A power receptacle is screwed on a motor's connector box, and the joint must keep out oil mist and water jets (IP65). This part seals it.

- The receptacle's flange is 50.8 square, with corners of radius 4.
- Datum: the receptacle's axis. Four M4 screws pass through at the corners of a 39.7 square.
- A metal ring on the box, 43.6 across and 1.2 high, stands under the flange. The flange must come to rest on it, metal to metal, because it also makes the earth contact.
- On two opposite sides the box's top is flat only to 24.5 from the axis; beyond that its edge is rounded, with a radius of 1.
- The box may reach 100 °C.
- Repairers will open the joint now and then.
- One for each motor, 5,000 a year.

Oil and 100 °C point to fluororubber. The joint is flat and even, so sheet is enough, die-cut in one stroke with no mould to pay for.

The ring leaves a gap of 1.2 mm. Sheet of 1.5 mm is squeezed by 0.3 mm, or 20%: enough to seal, and the metal stop keeps the screws from crushing it, however often it is opened.

The bore is 46 mm, 1.2 mm clear of the ring on each side. A bore of 44 mm, 0.2 mm clear, would be too small: squeezed from 1.5 to 1.2 mm, the band spreads each way by an eighth of its width, which would be about 0.4 mm at the middle of each side and 0.9 mm near the screws, where it would be 7 mm wide. Rubber could then be caught between the metal faces, where it would break the earth contact. With the bore of 46 mm the band is narrower and spreads by 0.3 mm and about 0.8 mm, so the 1.2 mm has room for the spread, and for the 0.25 mm by which the sheet can shift on its screws. The outline follows the flange. At the middle of each side the band is 2.4 mm wide, of which 1.5 mm lies on the flat where the box's edge is rounded. Over the next 0.7 mm the rounded edge falls by less than the 0.3 mm of squeeze, so 2.2 mm is still pressed there, enough to seal.

The screw holes are 4.5 mm. They leave 2.8 mm of rubber toward the bore and 3.3 mm toward the edges (2.4 mm of it on the flat where the box's edge is rounded), so water that follows a screw still meets a full seal.

CAD program (FreeCAD, mm):

```python
"""Receptacle gasket."""

import FreeCAD as App
import Part
from FreeCAD import Vector

GASKET_T = 1.5
CLEAR = {3: 3.4, 4: 4.5, 6: 6.6}  # clearance holes by screw
POWER_FLANGE = 50.8
POWER_PITCH = 39.7
POWER_STOP_D = 43.6


def square_of(x, y):
    return [(x, y), (-x, y), (-x, -y), (x, -y)]


def drillings(places, d, z, depth):
    """Holes from z, depth deep."""
    return [Part.makeCylinder(d / 2, depth, Vector(x, y, z)) for x, y in places]


POWER_HOLES, POWER_GASKET_BORE = square_of(POWER_PITCH / 2, POWER_PITCH / 2), POWER_STOP_D + 2.4  # the squeezed rubber spreads toward the metal ring

part = Part.makeBox(POWER_FLANGE, POWER_FLANGE, GASKET_T, Vector(-POWER_FLANGE / 2, -POWER_FLANGE / 2, 0))
corners = [e for e in part.Edges if abs(e.CenterOfMass.z - GASKET_T / 2) < 1e-6]
part = part.makeFillet(4, corners)
part = part.cut(Part.makeCylinder(POWER_GASKET_BORE / 2, GASKET_T))
part = part.cut(drillings(POWER_HOLES, CLEAR[4], 0, GASKET_T))

result = part
Part.show(result)
```
